Close the rear end of a sprayer's engine hood and carry the fan that draws the engine's heat out. Datum: middle of the hood's foot, in mm.
- Hood outline: 420 wide, 365 high, upper corners cut 60 across by 105 down.
- A frame behind the cover takes its tapping screws, 4.8 diameter: x ±195 at heights 20, 130 and 255; x 0 and ±143 at height 350.
- The frame's feet, 2 thick, pass out under the cover's lower edge.
- Fan: 230 bore, 1.2 kg, centred at height 190 on the outside, with four M6 bolts on a 134 radius at 45 degrees.
- Rain, engine heat and vibration.
- It comes off for service. 200 a year.

This is a flat plate: the frame behind it already gives stiffness along every edge, so bends would add work and nothing else. It is laser cut from 1.5 mm DC01, deburred and painted, since bare DC01 rusts in the rain. At 5 g the fan pulls with only 59 N, spread over four bolts.

The outline matches the hood's, with 3 mm radii so that its corners don't cut hands; deburring sees to the edges. The lower edge stops 5 mm above the foot line, which leaves 3 mm over the frame's feet.

The opening is 230 mm, the fan's full bore, so the sheet doesn't choke the flow. That leaves 95 mm of plate at each side. Nine 5.5 mm holes let the 4.8 mm screws find their pilots without fitting, and with these out and the fan's lead unplugged, cover and fan come away as one unit.

CAD program (CadQuery, mm):

```python
"""Rear cover. Its origin is the middle of the hood's foot, on the face against the frame; x runs across, y up and z outward."""

import cadquery as cq

CLEAR = {3: 3.4, 5: 5.5, 6: 6.6, 8: 9, 10: 11, 12: 13.5}  # clearance holes
SKID = (50, 25, 2, 3)
DECK_TOP = 880
SKID_TOP = DECK_TOP + SKID[1]
HOOD_W = 420
HOOD_TOP = 1270
HOOD_CHAMFER = (60, 105)
HOOD_T = 1.5
HOOD_H = HOOD_TOP - SKID_TOP
HOOD_FAN_Z = 190
HOOD_FAN_D = 230
HOOD_FAN_RING = 134
COVER_SCREWS = [(x, z) for x in (-195, 195) for z in (20, 130, 255)] + [(x, 350) for x in (-143, 0, 143)]


def hood_outline(foot=0):
    """The hood's outline, anticlockwise from the foot on the right."""
    right = [(HOOD_W / 2, foot), (HOOD_W / 2, HOOD_H - HOOD_CHAMFER[1]), (HOOD_W / 2 - HOOD_CHAMFER[0], HOOD_H)]
    return right + [(-x, z) for x, z in right[::-1]]


plate = (
    cq.Workplane("XY")
    .polyline(hood_outline(5))
    .close()
    .extrude(HOOD_T)
    .edges("|Z")
    .fillet(3)
)

result = (
    plate.faces(">Z")
    .workplane(origin=(0, 0, 0))
    .pushPoints(COVER_SCREWS)
    .hole(CLEAR[5])
    .center(0, HOOD_FAN_Z)
    .hole(HOOD_FAN_D)
    .polarArray(HOOD_FAN_RING, 45, 360, 4)
    .hole(CLEAR[6])
)
```
